- Spine of a robot car, 1 kg loaded; 400 a year, repaired in schools.
- Datum: centre of the floor's top; y lengthwise, z up.
- Between side covers at x ±25.4, end walls at y ±67.5 and a lid at z 25.5.
- Gearmotors outside the covers: 5.4 mm shafts at y ±55.3, z 12; M3 bolts at y ±34.7, z 3.25 and 20.75. Wheel load 3.5 N, 36 mm outboard.
- M3 screws: base (±17.5, ±51), from below; lid (±16.5, ±31.5).
- Cell holder, M3 at (±9.7, ±27.8), and charge board, M3 at (±16, −61): backs at z 21.5.
- The board's live solder tails reach z 23.3: seven at y −63, two at y −45.5, 2.5 mm pitch across x.
- Motor leads pass sideways within y ±28, below z 18.5. Wires rise at y 59.5, 20 mm wide.
- Encoders: M2 at (±17.5, 50 and 60).
- Must locate the 2 mm floor.

One piece must hold motors, cells, lid and base, and survive repeated unscrewing. I fold it from 1.52 mm stainless 304: a channel open downward, 50.8 mm wide, 25.5 mm high and 134 mm long, which takes M3 threads directly. The wheel's couple puts only 7 N on a bolt.

Four feet, 13 mm long, turn in at y ±51 for the base screws. Reliefs 2 mm wide free their bends from the flanges between them.

Tongues 10 mm long drop 1.6 mm into the floor. They also leave 3.35 mm of steel under the lower motor bolts, where a straight edge would leave 1.75.

Flange notches, 57 mm long and 19 mm high, pass the motor leads. A 26 mm wide notch in the web lets the wires rise. Slots 4.5 mm wide keep steel 1.8 mm from the live tails, which would otherwise end 0.7 mm under it.

The 4.2 mm web holes take clinched standoffs. Threads are cut after folding, so that they lie true. The upper motor bolts' holes end 0.2 mm from the web's bend, which would pull them oval, so these four are drilled after folding too.

The encoder holes are countersunk from above, at 90° to 4.4 mm across, for flush M2 screws, which go in with the lid off. The lid lies flat on the web, and a pan head or nut on a plain 2.2 mm hole would hold it up by 1.6 mm. The countersinks are 1.1 mm deep and leave 0.42 mm of straight hole below them.

The part in build123d (millimetres):

```python
"""Frame."""

from build123d import *

SIDES = (-1, 1)
LOW = (Align.CENTER, Align.CENTER, Align.MIN)
HIGH = (Align.CENTER, Align.CENTER, Align.MAX)


def corners(x, y):
    return [(i * x, j * y) for j in SIDES for i in SIDES]


AXLE_Y = 55.3
AXLE_Z = 34
M3 = 3
CLINCH_D = 4.2
CLINCH_EDGE = 6
BASE_Z = 16
BASE_T = 4
FLOOR_Z = BASE_Z + BASE_T
FLOOR_T = 2
BAY_Z, LID_Z = FLOOR_Z + FLOOR_T, 47.5
BAY_H = LID_Z - BAY_Z
LID_SCREWS = corners(16.5, 31.5)
WALL_T = 2
BODY_W = 54.8
TAB_W = 10
TAB_PLAY = 0.4
FRAME_T, FRAME_R, FRAME_L = 1.52, 1.52, 134
FRAME_W = BODY_W - 2 * WALL_T
FOOT_Y, FOOT_W, FOOT_TIP_X, RELIEF_W, RELIEF_H = 51, 13, 13, 2, 4.2
BASE_SCREWS = corners(17.5, FOOT_Y)
FLANGE_NOTCH, WEB_NOTCH = (57, 38, 3), (26, 46, 3)
SHAFT_HOLE, ENCODER_HOLE, ENCODER_SINK = 8, 2.2, 4.4
ENCODER_MOUNTS = [(side * 17.5, y) for side in SIDES for y in (50, 60)]  # for the two encoders of the add-on kit; the basic kit has none
FLANGE_X, TONGUE_H = FRAME_W / 2 - FRAME_T, FLOOR_T - TAB_PLAY
BOLT_Y = 20.6
BOLT_Z = 8.75
MOTOR_BOLTS = [(y, AXLE_Z - BAY_Z + z) for y, z in corners(AXLE_Y - BOLT_Y, BOLT_Z)]
TONGUES = corners(FLANGE_X + FRAME_T / 2, AXLE_Y - BOLT_Y)
CELL_X = 9.7
TRAY_SCREWS = corners(CELL_X, 27.8)
XH_PITCH = 2.5
CHARGER_Y = -54
CHARGER_SCREWS = [(side * 16, FRAME_L / 2 - CLINCH_EDGE + CHARGER_Y) for side in SIDES]
PACK_WAYS, PACK_AT, INLET_WAYS, INLET_AT = 7, (0, 9), 2, (0, -8.5)  # the cells with their thermistor; the 12 V inlet
WEB_STANDOFFS = TRAY_SCREWS + [(x, CHARGER_Y - y) for x, y in CHARGER_SCREWS]
TAIL_SLOT_W = 4.5  # slots in the frame's web keep steel away from the tails of the charge board's sockets, where the pack is still unfused
TAIL_SLOTS = [((x, CHARGER_Y - y), (ways - 1) * XH_PITCH) for ways, (x, y) in ((PACK_WAYS, PACK_AT), (INLET_WAYS, INLET_AT))]  # middle, length between centres

outer = FRAME_R + FRAME_T
with BuildPart() as frame:
    with BuildSketch(Plane.XZ):
        with Locations((0, BAY_H / 2)):
            RectangleRounded(FRAME_W, BAY_H, outer)
            RectangleRounded(FRAME_W - 2 * FRAME_T, BAY_H - 2 * FRAME_T, FRAME_R, mode=Mode.SUBTRACT)
        Rectangle(2 * FOOT_TIP_X, 2 * outer, mode=Mode.SUBTRACT)
    extrude(amount=FRAME_L / 2, both=True)
    # between the feet the flanges run straight down to the floor
    with Locations(*[(0, k * 2 * FOOT_Y) for k in (-1, 0, 1)]):
        Box(FRAME_W, 2 * FOOT_Y - FOOT_W, RELIEF_H, align=LOW, mode=Mode.SUBTRACT)
    with Locations(*[(side * (FRAME_W - FRAME_T) / 2, 0) for side in SIDES]):
        Box(FRAME_T, 2 * (FOOT_Y - RELIEF_W) - FOOT_W, RELIEF_H, align=LOW)
    with Locations(*TONGUES):  # they locate the floor, and keep the steel's edge 1.6 diameters from the centres of the lower motor bolts
        Box(FRAME_T, TAB_W, TONGUE_H, align=HIGH)
    with BuildSketch(Plane.YZ):
        RectangleRounded(*FLANGE_NOTCH)
        with Locations((-AXLE_Y, AXLE_Z - BAY_Z), (AXLE_Y, AXLE_Z - BAY_Z)):
            Circle(SHAFT_HOLE / 2)
        with Locations(*MOTOR_BOLTS):
            Circle(M3 / 2)
    extrude(amount=FRAME_W, both=True, mode=Mode.SUBTRACT)
    with BuildSketch(Plane.XY.offset(BAY_H)):
        with Locations((0, FRAME_L / 2)):
            RectangleRounded(*WEB_NOTCH)
        with Locations(*LID_SCREWS):
            Circle(M3 / 2)
        with Locations(*WEB_STANDOFFS):
            Circle(CLINCH_D / 2)
        for middle, length in TAIL_SLOTS:
            with Locations(middle):
                SlotCenterToCenter(length, TAIL_SLOT_W)
    extrude(amount=-FRAME_T, mode=Mode.SUBTRACT)
    with Locations(*BASE_SCREWS):
        Cylinder(M3 / 2, FRAME_T, align=LOW, mode=Mode.SUBTRACT)
    with Locations(*[(x, y, BAY_H) for x, y in ENCODER_MOUNTS]):  # flush under the lid; through the web only, as the feet lie below
        CounterSinkHole(ENCODER_HOLE / 2, ENCODER_SINK / 2, depth=FRAME_T, counter_sink_angle=90)

result = frame.part
```
